Welders clamp heavy work to the turning table of a positioner, which then tilts past upright. Design the table; 60 a year are made.

Datum: the table's axis and its underside.

- It is 1200 mm across and carries 2000 kg, centred up to 300 above the face and 200 off the axis, in any attitude.
- Users have M20 clamping bolts for T-slots to DIN 650, size 22, and must be able to slide them in from the rim. They centre round work by eye.
- A threaded M36 rod stands in the middle to hold ring-shaped work.
- Below is an adapter ring with a raised pilot 520 across and 4 high. It has six M20 threads on a 450 circle.
- A copper current ring, 630 to 730 across, is screwed to the underside by twelve M6 screws on a 646 circle. It carries the weld current, so the table must conduct.
- Apart from the rod, nothing may stand above the face. It meets spatter, grit and hammer blows.

Weld current and clamps both ask for plain steel, so the table is flame-cut from S235 plate and milled all over to 65 mm. It is left bare and oiled, as paint would insulate the work.

Twelve slots run out to the rim, 22 wide over a base 37 × 16. They are 38 deep, which leaves 22 mm lips for the clamps to pull on and at least 24 mm of plate beneath. Each starts in a 40 mm round entry at 128 mm radius, which gives the slot cutter room. Bolts slide in from the rim, as their square 35 mm heads don't pass the entry. Shallow V-grooves every 60 mm of radius serve for centring.

A recess 3 deep fits over the adapter's pilot. The six M20 screws sit midway between slots, with 23 mm of steel to the slot's base, and their heads lie 4 mm below the face. With the work tilted, about 8.3 kN m pulls on them: 4 × 8300 / (6 × 0.45) = 12 kN at the worst screw. Where this happens past upright, about 12 kN of the weight of work and table also hangs on the six, 2 kN each. The worst screw then bears 14 kN, little for an M20.

The part in CadQuery (millimetres):

```python
"""Table. The origin is on its axis in the upper face, 65 above the underside; z points up, out of the face."""

import math
import cadquery as cq

TABLE_D = 1200
TABLE_T = 65
TABLE_CHAMFER = 1.5
SLOTS, SLOT_W, SLOT_BASE_W, SLOT_BASE_H, SLOT_DEEP = 12, 22, 37, 16, 38  # DIN 650 size 22, for M20
SLOT_START, SLOT_ENTRY_D = 128, 40
GROOVE_RADII, GROOVE_DEEP = range(180, 600, 60), 1.5
TABLE_SCREW_R, TABLE_SCREW_ANGLE, TABLE_BORE_D, TABLE_BORE = 225, 15, 33, 24
ROD_D = 36
ADAPTER_PILOT_D = 520
ADAPTER_SUNK = 3
TRACK_SCREW_R = 323
TRACK_SCREWS = 12
PITCH = {5: 0.8, 6: 1, 8: 1.25, 10: 1.5, 12: 1.75, 16: 2, 20: 2.5}
CLEAR = {5: 5.5, 6: 6.6, 8: 9, 10: 11, 12: 13.5, 16: 17.5, 20: 22}
TAP_DRILL = {5: 4.2, 6: 5, 8: 6.8, 10: 8.5, 12: 10.2, 16: 14, 20: 17.5}
THREAD_DEEP = {5: 12, 6: 13, 8: 18, 10: 21, 12: 24}  # of blind holes


def polar(radius, angle):
    return radius * math.cos(math.radians(angle)), radius * math.sin(math.radians(angle))


def ring_of(radius, count, start=0):
    return [polar(radius, start + 360 * k / count) for k in range(count)]


def half_section(points):
    """A profile of (radius, height) points, for a revolve."""
    return cq.Workplane("XZ").polyline(points).close()


def holes(points, d, deep):
    """Plain holes that go down from the upper face."""
    return cq.Workplane("XY").pushPoints(points).circle(d / 2).extrude(-deep)


def holes_under(points, d, deep):
    """Plain holes that go up from the underside."""
    return cq.Workplane("XY", origin=(0, 0, -TABLE_T)).pushPoints(points).circle(d / 2).extrude(deep)


def tapped_under(points, d):
    """Blind threads that go up from the underside, with the drill's run-out beyond them."""
    deep = THREAD_DEEP[d]
    return holes_under(points, d, deep).union(holes_under(points, TAP_DRILL[d], deep + 2 * PITCH[d]))


def slot_places(z=0):
    return cq.Workplane("XY", origin=(0, 0, z)).polarArray(SLOT_START, 0, 360, SLOTS)


TABLE_SCREWS = ring_of(TABLE_SCREW_R, 6, TABLE_SCREW_ANGLE)
TRACK_HOLES = ring_of(TRACK_SCREW_R, TRACK_SCREWS, TABLE_SCREW_ANGLE)


def make_table():
    table = cq.Workplane("XY").circle(TABLE_D / 2).extrude(-TABLE_T).edges("%CIRCLE").chamfer(TABLE_CHAMFER)
    for radius in GROOVE_RADII:
        groove = half_section([(radius - GROOVE_DEEP, 0), (radius, -GROOVE_DEEP), (radius + GROOVE_DEEP, 0)])
        table = table.cut(groove.revolve(360, (0, 0, 0), (0, 1, 0)))
    return (
        table
        .cut(slot_places().circle(SLOT_ENTRY_D / 2).extrude(-SLOT_DEEP))
        .cut(slot_places().rect(TABLE_D / 2, SLOT_W, centered=(False, True)).extrude(-SLOT_DEEP))
        .cut(slot_places(-SLOT_DEEP).rect(TABLE_D / 2, SLOT_BASE_W, centered=(False, True)).extrude(SLOT_BASE_H))
        .cut(holes_under([(0, 0)], ADAPTER_PILOT_D, ADAPTER_SUNK))
        .cut(holes([(0, 0)], ROD_D, TABLE_T))  # M36
        .cut(holes(TABLE_SCREWS, CLEAR[20], TABLE_T))
        .cut(holes(TABLE_SCREWS, TABLE_BORE_D, TABLE_BORE))
        .cut(tapped_under(TRACK_HOLES, 6))
    )


result = make_table()
```
